The motor of a robot's wheel sits inside the hub shell. This part closes the shell's open end and carries one of the wheel's two bearings.

Datum: the shell's end face, on the wheel's axis; distances run out of the hub.
- Shell: aluminium, 106.5 mm bore, six M3 threads at radius 56.7 mm.
- Spokes, 2 mm thick, come out of the shell's flange at radius 62.5 mm.
- Bearing: 17 × 30 × 7 mm, from 1 to 8 mm out. The fixed axle stops its inner ring on the hub's side.
- Lip seal outside it: 17 × 23 × 3 mm.
- Fixed screw heads inside the motor reach to 0.75 mm short of the datum.
- The frame's washer is 23 mm out.
- Load: 230 N across the bearing, bumps included.
- Rain, mud and dust outside; 600 a year.

The bearing must run on the same axis as the one in the shell. So the cover centres by a spigot, 106.46 mm in the 106.5 mm bore, and spigot, bearing seat and seal seat are turned in one chucking. The screws only clamp.

Aluminium 6061-T6 matches the shell, so the spigot's fit doesn't change as the motor warms. The bearing seat is 29.98 mm, a light press, and 7 mm long; 230 N on 30 × 7 mm is only 1.1 MPa. The 23 mm seal seat follows, and its smaller bore gives the bearing a shoulder.

The inner face lies 1 mm outside the datum, which clears the fixed screw heads by 1.75 mm. The web is 4.7 to 7.5 mm thick and thins outwards to a 3 mm rim for the screws. The rim ends at radius 60 mm, 1.5 mm short of the spokes. Anodising protects it from the weather. The cover goes on with a bead of sealant between rim and shell, which keeps water out of the joint.

The part in OpenSCAD (millimetres):

```openscad
// Hub cover. The origin is the wheel's middle and z runs into the hub: the shell's end face lies at z = -25, and distances out of the hub run toward -z.

$fn = 192;
eps = 0.01;

CLEAR_3 = 3.4;  // clearance hole
COLLAR_Z = -26;
BEARING_6903 = [17, 30, 7, 21.2];
HUB_BEARING_Z = -33;
SEAL_Z = -37;
SEAL_D = 23;
FLANGE_Z = 25;
SHELL_BORE = 106.5;
BAND_R = 60;
COVER_SCREWS = 6;
COVER_SCREW_R = 56.7;
COVER_T = 3;
PRESS = 0.04;

HUB_SEAT = (BEARING_6903[1] - PRESS / 2) / 2;  // N7
COVER_Z = -FLANGE_Z - COVER_T;

// The (radius, z) outline of a round piece.
COVER_FACE = [
    [17, SEAL_Z],
    [19, SEAL_Z + 1],
    [22, -33.5],
    [32, -33],
    [33, -32],
    [49, -30.5],
    [52, COVER_Z],
    [BAND_R - 0.5, COVER_Z],
    [BAND_R, COVER_Z + 0.5]
];
COVER_SPIGOT = [
    [BAND_R, -FLANGE_Z],
    [SHELL_BORE / 2 - 0.02, -FLANGE_Z],
    [SHELL_BORE / 2 - 0.02, -FLANGE_Z + 2],
    [SHELL_BORE / 2 - 0.5, -FLANGE_Z + 2.5]
];
COVER_INSIDE = [
    [50, -FLANGE_Z + 2.5],
    [47, COLLAR_Z],
    [HUB_SEAT + 0.5, COLLAR_Z],
    [HUB_SEAT, COLLAR_Z - 0.5],
    [HUB_SEAT, HUB_BEARING_Z],
    [SEAL_D / 2, HUB_BEARING_Z],
    [SEAL_D / 2, SEAL_Z]
];

module cover_holes() {
    for (k = [0 : COVER_SCREWS - 1])
        rotate(15 + 360 * k / COVER_SCREWS)
            translate([COVER_SCREW_R, 0, COVER_Z - eps])
                cylinder(d = CLEAR_3, h = COVER_T + 2 * eps);
}

module cover() {
    difference() {
        rotate_extrude()
            polygon(concat(COVER_FACE, COVER_SPIGOT, COVER_INSIDE));
        cover_holes();
    }
}

cover();
```
